This gear sits over a fixed hood that covers a servo's motor pinion. It takes the drive low down, beside the hood, and hands it on above. Datum: the seat on top of the hood's boss, z up.

- Fixed 2 mm pin on the axis. Hood: 7 mm diameter up to z = -1.85, then a 3.6 mm boss to z = 0.
- Input at 8.87 mm centres: 11 teeth, module 0.3, shift +0.4, z = -3.45 to -1.75. Reduction 4.36:1.
- Output on the same centres: a 34-tooth wheel, module 0.4, shift -0.27, 14.1 mm over the tips, z = 1.45 to 2.95. Reduction 3.4:1.
- That wheel's own pinion, 6.8 mm over the tips, hangs below it to z = -1.7.
- A bush limits lift at z = 3.1.
- 0.12 N m at stall, greased, 20,000 a year.

Input and output lie on either side of the hood's top, so the gear becomes a bell: a 48-tooth wheel at the rim, a drum over the hood, and a 10-tooth pinion on top.

The drum's bore of 7.8 mm clears the hood by about 0.4 mm. Its outside of 9.8 mm leaves a 1 mm wall and passes the neighbouring pinion with 8.87 - 4.9 - 3.4 = 0.57 mm. The drum ends 0.4 mm under the driven wheel.

The top pinion carries 120 / 2 = 60 N on a 1.5 mm face, which makes about 1,650 MPa on the flanks. That calls for case-hardened 16MnCr5. A shift of +0.45 avoids undercut at ten teeth and leaves 0.67 mm of wall round the bore.

No hob could cut the pinion down to the drum, so the piece is metal injection moulded, with draft on the drum inside and out. The 2.02 mm bore is reamed over the upper 2.9 mm only, where the pin is.

The part in CadQuery (millimetres):

```python
"""Second gear. A wheel, a drum that covers the hood, and the pinion that it lifts to the top level, in one piece.

z = 0 is the wheel's underside, 3.05 mm below the seat on the hood's boss. The constants that end in _Z, and GEARS_TOP, are heights in the servo, where that seat lies at 20.55.
"""

import math
import cadquery as cq

DRAFT = 0.6
# module, teeth, shift, addendum, backlash: short addenda keep a land on the tips; the backlash is taken off the teeth of each gear
FINE_WHEEL = (0.3, 48, -0.4, 1, 0.03)
THIRD_PINION = (0.4, 10, 0.45, 0.9, 0.02)
PRESSURE_ANGLE = 20
ROOT_FILLET = 0.38  # radius at the root of every tooth, in modules, as on the ISO 53 rack
END_PLAY = 0.05
WHEEL_1_Z = 16.3
PINION_1_L = 2.5
WHEEL_2_Z, WHEEL_2_T, DRUM_H, DRUM_D, DRUM_BORE, DRUM_TOP_T, DRUM_CHAMFER = 17.5, 1, 4.1, 9.8, 7.8, 1, 0.3
PINION_3_Z, PINION_3_L, WHEEL_3_T = WHEEL_1_Z + PINION_1_L + END_PLAY, 3.15, 1.5
GEARS_TOP = PINION_3_Z + PINION_3_L + WHEEL_3_T
GEAR_BORE = 2.02
GEAR_LEAD_IN = 0.15


def polar(r, angle):
    return (r * math.cos(angle), r * math.sin(angle))


def tip_d(gear):
    module, teeth, shift, addendum, _ = gear
    return module * (teeth + 2 * addendum + 2 * shift)


def root_d(gear):
    module, teeth, shift, _, _ = gear
    return module * (teeth - 2.5 + 2 * shift)


def teeth_outline(gear):
    """Involute teeth with rounded roots, the first on +x."""
    module, teeth, shift, _, backlash = gear
    pressure, pitch_r = math.radians(PRESSURE_ANGLE), module * teeth / 2
    base_r, tip_r, root_r = pitch_r * math.cos(pressure), tip_d(gear) / 2, root_d(gear) / 2
    base_half = (module * (math.pi / 2 + 2 * shift * math.tan(pressure)) - backlash) / (2 * pitch_r) + math.tan(pressure) - pressure

    def half(r):
        roll = math.acos(min(base_r / r, 1))
        return base_half - math.tan(roll) + roll

    fillet_r = ROOT_FILLET * module
    foot_r = math.sqrt(root_r * (root_r + 2 * fillet_r))  # where the fillet leaves the flank
    root_half = half(foot_r) + math.asin(fillet_r / (root_r + fillet_r))
    # the middle of the fillet's arc
    turn = math.acos(fillet_r / (root_r + fillet_r)) / 2
    mid_x, mid_y = root_r + fillet_r - fillet_r * math.cos(turn), fillet_r * math.sin(turn)
    mid_r, mid_half = math.hypot(mid_x, mid_y), root_half - math.atan2(mid_y, mid_x)

    start_r, step = max(base_r, foot_r), 2 * math.pi / teeth
    radii = [start_r + (tip_r - start_r) * f for f in (0, 0.1, 0.3, 0.6, 1)]
    outline = cq.Workplane("XY").moveTo(*polar(root_r, -root_half))
    for k in range(teeth):
        a = k * step
        rising = [polar(r, a - half(r)) for r in radii]
        falling = [polar(r, a + half(r)) for r in reversed(radii)]
        outline = outline.threePointArc(polar(mid_r, a - mid_half), polar(foot_r, a - half(foot_r)))
        if foot_r < start_r:
            outline = outline.lineTo(*rising[0])
        outline = (
            outline.spline(rising[1:], includeCurrent=True)
            .threePointArc(polar(tip_r, a), falling[0])
            .spline(falling[1:], includeCurrent=True)
        )
        if foot_r < start_r:
            outline = outline.lineTo(*polar(foot_r, a + half(foot_r)))
        outline = (
            outline.threePointArc(polar(mid_r, a + mid_half), polar(root_r, a + root_half))
            .threePointArc(polar(root_r, a + step / 2), polar(root_r, a + step - root_half))
        )
    return outline.close()


def turned(*points):
    """A round body about the z axis, from the (radius, z) points of its profile."""
    return cq.Workplane("XZ").polyline(points).close().revolve(360, (0, 0), (0, 1))


def drafted_r(diameter, height):
    """The radius that the draft leaves at this height above the full diameter."""
    return diameter / 2 - height * math.tan(math.radians(DRAFT))


def gear_bore(z0, z1):
    """The bore that runs on a pin, with a lead-in at each end."""
    r = GEAR_BORE / 2
    return turned(
        (0, z0),
        (r + GEAR_LEAD_IN, z0),
        (r, z0 + GEAR_LEAD_IN),
        (r, z1 - GEAR_LEAD_IN),
        (r + GEAR_LEAD_IN, z1),
        (0, z1),
    )


hollow, top = DRUM_H - DRUM_TOP_T, GEARS_TOP - WHEEL_2_Z
drum_l = DRUM_H - WHEEL_2_T
drum = turned(
    (0, WHEEL_2_T),
    (DRUM_D / 2, WHEEL_2_T),
    (drafted_r(DRUM_D, drum_l - DRUM_CHAMFER), DRUM_H - DRUM_CHAMFER),
    (drafted_r(DRUM_D, drum_l) - DRUM_CHAMFER, DRUM_H),
    (0, DRUM_H),
)
drum_bore = turned((0, 0), (DRUM_BORE / 2, 0), (drafted_r(DRUM_BORE, hollow), hollow), (0, hollow))

result = (
    teeth_outline(FINE_WHEEL)
    .extrude(WHEEL_2_T)
    .union(drum)
    .union(teeth_outline(THIRD_PINION).extrude(top))
    .cut(drum_bore)
    .cut(gear_bore(hollow, top))
)
```
